Small idler gears fill three identical stages of a wheel gearbox, three to a stage. Each runs between a central sun and a fixed ring, and turns freely on a pin.

- Sun 15 teeth, ring 51 teeth, module 0.7, pressure angle 20°.
- Centre distance to the sun's axis: 11.55 mm.
- Pin: hardened steel, 4 mm diameter, fixed in the carrier.
- Axial room between the carriers: 7.4 mm.
- Worst load, last stage: 115 N at each of the two meshes, so 231 N on the pin, in both directions of drive.
- Fastest, first stage: about 2,600 rpm on the pin.
- Packed in grease, sealed from the weather.
- Quantity: 360,000 a year.

The centre distance fixes 18 teeth: 0.7 × (15 + 18) / 2 = 11.55 mm. At 360,000 a year a plain gear with a straight bore should come off a press finished, so I choose sintered steel, hardened against wear.

I make it 7 mm wide, which leaves 0.4 mm of end play in all. Each tooth sees 115 / (7 × 0.7 × 0.31) = 76 MPa at its root, reversed on every turn because sun and ring load opposite flanks. The teeth are 0.08 mm thin for backlash.

The bore is 4.1 mm and runs straight on the pin. Pressure there is 231 / (4 × 7) = 8 MPa at low speed, and in the fast first stage the load is far smaller, so grease is enough and a needle bearing isn't needed. There are 3.4 mm of metal between bore and tooth root.

CAD program (build123d, mm):

```python
"""Planet."""

import math
from functools import cache
from build123d import *

MODULE = 0.7
PLANET = 18
BACKLASH = 0.08
GEAR_W = 7
PLANET_PIN = (4, 12)


def polar(r, degrees):
    return r * math.cos(math.radians(degrees)), r * math.sin(math.radians(degrees))


def gear(teeth, module, z=0.0, turn=0.0, thin=BACKLASH, tip=1.0, root=1.25):
    """An involute gear at 20 degrees, with a tooth at the angle turn; thin comes off each tooth."""
    pitch = module * teeth / 2
    base, top, low = pitch * math.cos(math.radians(20)), pitch + tip * module, pitch - root * module
    involute = lambda r: math.sqrt(max((r / base) ** 2 - 1, 0)) - math.acos(min(base / r, 1))
    half = lambda r: math.degrees((math.pi * module / 2 - thin) / (2 * pitch) + involute(pitch) - involute(r))
    start = max(base, low)
    flank = [start, (start + top) / 2, top]
    edges = []
    for k in range(teeth):
        at = lambda r, side, n=k: Vector(*polar(r, turn + 360 * n / teeth + side * half(r)), z)
        if start > low:
            edges.append(Edge.make_line(at(low, -1), at(start, -1)))
        edges += [Edge.make_three_point_arc(*(at(r, -1) for r in flank)), Edge.make_line(at(top, -1), at(top, 1)), Edge.make_three_point_arc(*(at(r, 1) for r in flank[::-1]))]
        if start > low:
            edges.append(Edge.make_line(at(start, 1), at(low, 1)))
        edges.append(Edge.make_line(at(low, 1), at(low, -1, k + 1)))
    return Face(Wire(edges))


@cache
def make_planet():
    with BuildPart() as planet:
        extrude(gear(PLANET, MODULE), GEAR_W, dir=(0, 0, 1))
        Hole((PLANET_PIN[0] + 0.1) / 2)
    return planet.part


result = make_planet()
```
